In a small cargo robot the tub stands on two cross tubes, and one of these parts on each side carries their ends. It runs fore and aft against the outer faces of two 20 mm square aluminium posts, 500 mm apart between centres; the body shell leaves 37 mm outside those faces. The cross tubes, 16 mm square, rest on top 70 mm ahead of and behind the middle, and must unscrew from above with M5 screws to clear the electronics below. Each presses down with 50 N at rest and 150 N on a hard bump. The space is sheltered but damp, and the year's need is 100.

I treat it as a beam between the posts. On a bump the middle carries 150 N × 180 mm = 27 N m. A 16 mm square tube with 1.5 mm walls keeps a section modulus of about 270 mm³ at its screw holes, so the stress there is 100 MPa, well inside 6061-T6. The welds, where the metal softens, lie at the ends.

The tube is sawn to 520 mm, so that it covers the full width of both posts for welding. It takes 16 of the 37 mm beside them.

Two 7 mm holes in the top wall, 70 mm either side of the middle, take M5 rivet nuts. They give the thin wall a lasting thread for screws that come out whenever the electronics are serviced, and the 13 mm inside leaves room for their bodies.

The model, in build123d:

```python
"""Cradle side. Along z; its x is up."""

from build123d import *

SIDES = (1, -1)  # the two ways along the tube from its middle
TUBE, TUBE_WALL, TUBE_R = 20, 1.5, 0.5  # the posts' width; the wall and corner radius are this tube's too
POST_Y = 250
CRADLE_TUBE = 16
BEARER_Y = 70
NUT_HOLE = 7
CRADLE_SIDE_L = 2 * POST_Y + TUBE
CUT = Mode.SUBTRACT


def barrel(d, z0, z1, mode=Mode.ADD):
    with Locations((0, 0, (z0 + z1) / 2)):
        Cylinder(d / 2, abs(z1 - z0), mode=mode)


def bores(places, d, z0, z1):
    """Holes along z, or along the z of each place."""
    with Locations(*places):
        barrel(d, z0, z1, CUT)


def toward(point, z_dir, x_dir=None):
    """A place whose z points along z_dir."""
    return Plane(origin=point, x_dir=x_dir or ((0, 1, 0) if z_dir[0] else (1, 0, 0)), z_dir=z_dir).location


X = (1, 0, 0)


def plate(w, h, r, z=0, centre=(0, 0)):
    with BuildSketch(Plane.XY.offset(z)) as outline:
        with Locations(centre):
            RectangleRounded(w, h, r)
    return outline.sketch


def square_tube(w, h, wall, length):
    """Stock along z, about its middle."""
    with BuildPart() as stock:
        extrude(plate(w, h, TUBE_R), amount=length / 2, both=True)
        Box(w - 2 * wall, h - 2 * wall, length, mode=CUT)
    return stock.part


with BuildPart() as side:
    add(square_tube(CRADLE_TUBE, CRADLE_TUBE, TUBE_WALL, CRADLE_SIDE_L))
    bores([toward((CRADLE_TUBE / 2, 0, e * BEARER_Y), X) for e in SIDES], NUT_HOLE, -TUBE_WALL, 0)

result = side.part
```
